Behind the axle of our rear drive bogie, a hand could reach between the motor and either wheel and touch the turning tyre. Please screen both openings with one design, 600 pieces a year.

Measure from the axle's middle, and heights from the top of the bogie's base plate. The motor extends 30 mm to each side, from 57 to 135 mm behind the axle, and is 77.5 mm high. The wheels are 125 mm in diameter, with their axle 47.5 mm high, and begin 95 mm out.

On each side the base plate has two M4 threads: one 97.3 mm back and 46.7 mm out, the other 83.5 mm back and 58.3 mm out.

Seen from behind, no gap may be wider than 12 mm between heights of 30 and 77 mm. The screen should stand a push of 100 N at its top.

Each opening is 65 mm wide, and the two threads lie on a line at 40 degrees to the track. The guard is an upright sheet parallel to that line, with one fold for its foot. It is cut by laser from 3.04 mm steel S355, folded and nickel-plated.

The upright is 72 mm wide. Set at 40 degrees, it covers the opening from 38.5 to 87 mm out, which leaves 8.5 mm to the motor and 8 mm to the wheel. It is 86 mm high and so tops the motor.

Toward the foot it narrows to 32 mm. A push of 100 N bends the upright most just above the fold: 100 × 80/(32 × 3.04²/6) = 162 MPa, less than half of the steel's yield strength. The foot is stressed more, at its two holes, which leave 23 mm of its width: up to 100 × 84.5/(23 × 3.04²/6) = 239 MPa, two thirds of the yield strength, so it holds.

Two holes 18 mm apart, even about the middle, let the same piece serve either side. The upright also has two slots 12 mm wide and a hole of 8 mm.

The part in build123d (millimetres):

```python
"""Wheel guard.

The origin lies on top of the base plate, 100 mm behind the axle's middle and 64 mm out. x runs along the sheet, at 40 degrees
to the track; y points from the sheet along its foot, forward and toward the motor; z is up.
"""

from math import atan2, cos, degrees, hypot, radians, sin
from build123d import *

def both(size):
    return (-size, size)


def polar(radius, angle, about=(0, 0)):
    return (about[0] + radius * cos(radians(angle)), about[1] + radius * sin(radians(angle)))


def heading(start, end):
    return degrees(atan2(end[1] - start[1], end[0] - start[0]))


PANEL_T = 3.04
CLEAR = {3: 3.4, 4: 4.5, 5: 5.5, 6: 6.6}
WHEEL_GUARD_HOLES = [(-9, 15), (9, 15)]
UP = (0, 0, 1)
FAR = (0, 1, 0)
AHEAD = (1, 0, 0)
ADD, CUT, CENTRE = Mode.ADD, Mode.SUBTRACT, [(0, 0)]


def mirrored(points, u=1, v=1):
    """Half an outline followed by its mirror image."""
    return [*points, *[(u * p[0], v * p[1], *p[2:]) for p in reversed(points)]]


def outline(points):
    """A polygon; a third number rounds that corner."""
    with BuildSketch() as sketch:
        Polygon(*[p[:2] for p in points], align=None)
        for u, v, radius in (p for p in points if len(p) > 2 and p[2]):
            fillet(min(sketch.vertices(), key=lambda c: hypot(c.X - u, c.Y - v)), radius)
    return sketch.sketch


def discs(diameter, points):
    with BuildSketch() as sketch:
        with Locations(*points):
            Circle(diameter / 2)
    return sketch.sketch


def slot(start, end, width):
    with BuildSketch() as sketch:
        with Locations(((start[0] + end[0]) / 2, (start[1] + end[1]) / 2)):
            SlotCenterToCenter(hypot(end[0] - start[0], end[1] - start[1]), width, rotation=heading(start, end))
    return sketch.sketch


def folded(path, thickness):
    """The section of a bent sheet that lies left of the path. A third number is the bend's inside radius, else one thickness."""
    ways = [heading(a, b) for a, b in zip(path, path[1:])]
    face, back = [], []
    for point, before, after in zip(path, [ways[0], *ways], [*ways, ways[-1]]):
        turn = (after - before + 180) % 360 - 180
        inside = point[2] if len(point) > 2 else thickness
        radii = (0, 0) if not turn else (inside + thickness, inside) if turn > 0 else (inside, inside + thickness)
        face.append((*point[:2], radii[0]))
        back.append((*polar(thickness / cos(radians(turn / 2)), before + turn / 2 + 90, point), radii[1]))
    return outline(face + back[::-1])


def across(axis, at):
    return {"X": Plane.YZ.offset(at), "Y": Plane.XZ.offset(-at), "Z": Plane.XY.offset(at)}[axis]


def pad(sketch, start, end, axis="Z", mode=ADD):
    """Extrudes a sketch between two places on an axis."""
    extrude(across(axis, min(start, end)) * sketch, abs(end - start), dir={"X": AHEAD, "Y": FAR, "Z": UP}[axis], mode=mode)


def pocket(sketch, start, end, axis="Z"):
    pad(sketch, start, end, axis, CUT)


def drill(diameter, start, end, points=CENTRE, axis="Z"):
    pocket(discs(diameter, points), start, end, axis)


with BuildPart() as guard:
    pad(folded([(0, 86), (0, 0), (22, 0)], PANEL_T), *both(16), "X")
    pad(outline(mirrored([(16, 12), (36, 30, 4), (36, 86, 4)], u=-1)), 0, PANEL_T, "Y")
    for x in both(24):
        pocket(slot((x, 54), (x, 66), 12), 0, PANEL_T, "Y")
    drill(8, 0, PANEL_T, [(-2, 66)], "Y")
    drill(CLEAR[4], 0, PANEL_T, WHEEL_GUARD_HOLES)

result = guard.part
```
